- Covers the rear half of a robot's base. Technicians draw it straight off to the rear while the robot stands. 150 a year.
- Datum: floor under the axle's midpoint, x left, y rear.
- Above, a cover begins at 138.6 mm with the outline |x/238|^3.8 + |y/222|^3.8 = 1. The front half ends at y = -0.3.
- M4 standoffs end 24 mm above the floor at (±210, 25) and (±206, 115). On each flank the front half offers an M4 thread at y = 13, 120 mm high.
- Castors at (±152, 153) sweep a 40.3 mm radius; tyres reach x = ±192.5.
- A charging block, 98 mm wide, fills the back from 21 to 71 mm height.
- Two ultrasonic pairs look out: 16 mm cans, 26 mm apart, centred at x = ±85, 108 mm high.
- Sills of 8 mm pass beneath. Shoes knock against it.

This is a large, thin, curved cover in small numbers, so I vacuum-form it in ABS as half of a full tub, then rout and paint it. The draw about doubles the sheet's area, so it takes 6 mm sheet to leave a wall of 3 mm on average. The walls slope 2.5 degrees to leave the tool.

The foot is 21 mm above the floor, well over the sills. An inward rim stays there after routing a 394 mm wide opening, which clears castors and tyres. At the two rear corners the opening comes within 4 mm of the outer edge and leaves hardly more than the wall, which has only its own curve to stiffen it there. Elsewhere the rim stiffens the lower edge against shoes and gives the four standoffs something to hold, with the screws out of sight underneath. Two more screws hold the flanks to the front half.

The notch for the charging block is 100 mm wide and reaches up to 72 mm above the floor, 1 mm clear on each side and above. The ultrasonic holes are 17 mm for 16 mm cans and run almost straight to the rear, so the skirt slides off over them. Screw holes are 5.5 mm, to pass the 5 mm shoulders of screws that hold the skin without squeezing it. A 0.6 mm gap separates it from the cover and the front half.

CAD program (build123d, mm):

```python
"""Rear skirt. ."""

import functools
import math
from bisect import bisect
from itertools import accumulate
from build123d import *

SIDES = (1, -1)  # left, right
WALL = 3  # of the formed shells
SKIN_HOLE, SKIRT_PLAY = 5.5, 0.2  # in the ABS skins, round the shoulders of their screws; under the heads on the skirt, whose deep-drawn wall scatters
BASE_FULL = 3.8  # fullness of the plan: 2 is an ellipse, 6 nearly a square
BASE_HALF, BASE_DEPTH = 238, 222  # at the seam
SKIRT_FOOT = 21
SEAM_Z = 138
SEAM_GAP = 0.6
SKIRT_DRAFT = 2.5
SKIRT_ROUND = 10
NOTCH_TOP = 72  # of the openings for the bumpers and the dock block
TONGUE_Z = 120
TORSO = [(160, 233, 214, 214, 3.9), (350, 203, 190, 186, 4.0), (540, 178, 166, 158, 4.2), (730, 158, 142, 130, 4.5), (920, 143, 118, 102, 4.8)]
TORSO_DRAFT = 3
PAST = 24
SONAR_PITCH = 26
SONAR_HOLE = 17
SONAR_Z = 108
SONAR_X = 169
CHEST_SONAR_Z = 549
REAR_SONAR_X = 85
CHASSIS_Z = 49
CHASSIS_T = 4
CHASSIS_TOP = CHASSIS_Z + CHASSIS_T
SKIRT_POSTS = [(s * x, t * y) for t in (-1, 1) for s in SIDES for x, y in ((210, 25), (206, 115))]  # four for each half
CASTOR_Y = 153
CASTOR_WELL = 88
DOCK_HALF = 49
FLAP_EDGES = (57, 166)
CORNER_SONAR_BACK = 2  # the corner pairs lie deeper in their holes, so that the skirt pulls straight off
SHELF_TOP = CHEST_SONAR_Z - SONAR_Z + CHASSIS_TOP
REAR_SCREW_Y = 13
LOW = (Align.CENTER, Align.CENTER, Align.MIN)


def tan(degrees):
    return math.tan(math.radians(degrees))


def full(value, n):
    return math.copysign(abs(value) ** (2 / n), value)


def spaced(fine, count, inset):
    """Points at even steps along a fine polygon, set in to its left."""
    run = [0, *accumulate((b - a).length for a, b in zip(fine, fine[1:]))]
    points = []
    for k in range(count + 1):
        i = min(bisect(run, s := run[-1] * k / count) - 1, len(fine) - 2)
        way = (fine[i + 1] - fine[i]).normalized()
        points.append(fine[i] + way * (s - run[i]) + Vector(-way.Y, way.X) * inset)
    return points


@functools.cache
def base_plan(inset, z=0):
    """The base's outline at its seam, set in."""
    turns = [math.pi * (0.5 + k / 1000) for k in range(2001)]
    fine = [Vector(BASE_HALF * full(math.cos(t), BASE_FULL), BASE_DEPTH * full(math.sin(t), BASE_FULL), z) for t in turns]
    return Wire([Edge.make_spline(spaced(fine, 48, inset)[:-1], periodic=True, parameters=list(range(49)))])


def base_spot(x, z):
    """A place on the skirt's front: origin on the floor under it, x along the wall and y inward."""
    y = -BASE_DEPTH * (1 - (abs(x) / BASE_HALF) ** BASE_FULL) ** (1 / BASE_FULL)
    slope = BASE_DEPTH / BASE_HALF * (abs(x) * BASE_DEPTH / (BASE_HALF * -y)) ** (BASE_FULL - 1)
    return Location((x, y, 0), (0, 0, math.copysign(math.degrees(math.atan(slope)), x))) * Pos(0, (SEAM_Z - z) * tan(SKIRT_DRAFT), 0)


def skirt_flank(side, z):
    """A place on the parting of the skirt's flank, with y as in the robot and z pointing out."""
    out = Vector(side, 0, -tan(SKIRT_DRAFT)).normalized()
    return Plane((side * (BASE_HALF - (SEAM_Z - z) * tan(SKIRT_DRAFT)), 0, z), Vector(0, 1, 0).cross(out), out).location


@functools.cache
def tub_body(floor, draft, corner, inset):
    """Skirt or base cover as a solid, from its floor to past the seam."""
    way = 1 if floor < SEAM_Z else -1
    with BuildPart() as body:
        levels = (floor + way * inset, SEAM_Z + way * PAST)
        add(Solid.make_loft([base_plan(inset / math.cos(math.radians(draft)) + way * (SEAM_Z - z) * tan(draft), z) for z in levels], ruled=True))
        fillet(body.faces().filter_by(Plane.XY).sort_by(Axis.Z)[0 if way > 0 else -1].edges(), corner - inset)
    return body.part


def skirt_body(inset):
    return tub_body(SKIRT_FOOT, SKIRT_DRAFT, SKIRT_ROUND, inset)


def torso_row(z):
    """Half width, both depths and fullness at any height."""
    weight = lambda row: math.prod((z - other[0]) / (row[0] - other[0]) for other in TORSO if other is not row)
    return [sum(weight(row) * row[k] for row in TORSO) for k in (1, 2, 3, 4)]


def front_y(x, z):
    half, depth, _, n = torso_row(z)
    part = 1
    for _ in range(8):
        part = (1 - (abs(x) / (half - tan(TORSO_DRAFT) * depth * part)) ** n) ** (1 / n)
    return -depth * part


HALF_TURN = Rot(0, 0, 180)  # carries a place on the skirt's front round to its back
DOWN = Rot(180, 0, 0)
TO_FRONT = Rot(90, 0, 0)
BASE_HOLDERS = [turn * base_spot(x, SONAR_Z) * Pos(0, CORNER_SONAR_BACK if abs(x) == SONAR_X else 0, CHASSIS_TOP)
                for turn, xs in ((Pos(), (0, SONAR_X, -SONAR_X)), (HALF_TURN, (-REAR_SONAR_X, REAR_SONAR_X))) for x in xs]
HOLDERS = BASE_HOLDERS + [Pos(0, front_y(0, CHEST_SONAR_Z), SHELF_TOP)]
SONAR_RISE = SONAR_Z - CHASSIS_TOP
TONGUES = [skirt_flank(s, TONGUE_Z) for s in SIDES]
SEAM_SCREWS = [at * Pos(0, REAR_SCREW_Y, SKIRT_PLAY) for at in TONGUES]
SKIRT_RIM, SKIRT_NOTCHES = CASTOR_Y + CASTOR_WELL / 2, {-1: FLAP_EDGES[1], 1: DOCK_HALF + 1}  # half widths: of the floor's opening, and of those for the flaps and the dock block


def skirt_opening():
    """In plan: wheels, castors and battery all lie inside the rim that is left of the floor."""
    with BuildSketch() as opening:
        RectangleRounded(2 * SKIRT_RIM, 2 * SKIRT_RIM, CASTOR_WELL / 2)
    return opening.sketch


SONAR_EYES = [at * Pos(s * SONAR_PITCH / 2, 0, SONAR_RISE) * TO_FRONT for at in HOLDERS for s in SIDES]
SKIRT_EYES = SONAR_EYES[:-2]
WELL_TOP = SKIRT_FOOT + SKIRT_ROUND
SKIRT_HOLES = [(at, SONAR_HOLE) for at in SKIRT_EYES] + [(at, SKIN_HOLE) for at in [Pos(x, y, SKIRT_FOOT) * DOWN for x, y in SKIRT_POSTS] + SEAM_SCREWS]
way = 1

with BuildPart() as skirt:
    add(skirt_body(0))
    split(bisect_by=Plane.XY.offset(SEAM_Z), keep=Keep.BOTTOM)
    add(skirt_body(WALL), mode=Mode.SUBTRACT)
    split(bisect_by=Plane((0, way * SEAM_GAP / 2, 0), z_dir=(0, way, 0)))
    Box(2 * SKIRT_NOTCHES[way], 3 * BASE_DEPTH, NOTCH_TOP, align=LOW, mode=Mode.SUBTRACT)
    extrude(skirt_opening(), amount=WELL_TOP, mode=Mode.SUBTRACT)
    for at, d in SKIRT_HOLES:
        with Locations(at):
            Cylinder(d / 2, 20, mode=Mode.SUBTRACT)

result = skirt.part
```
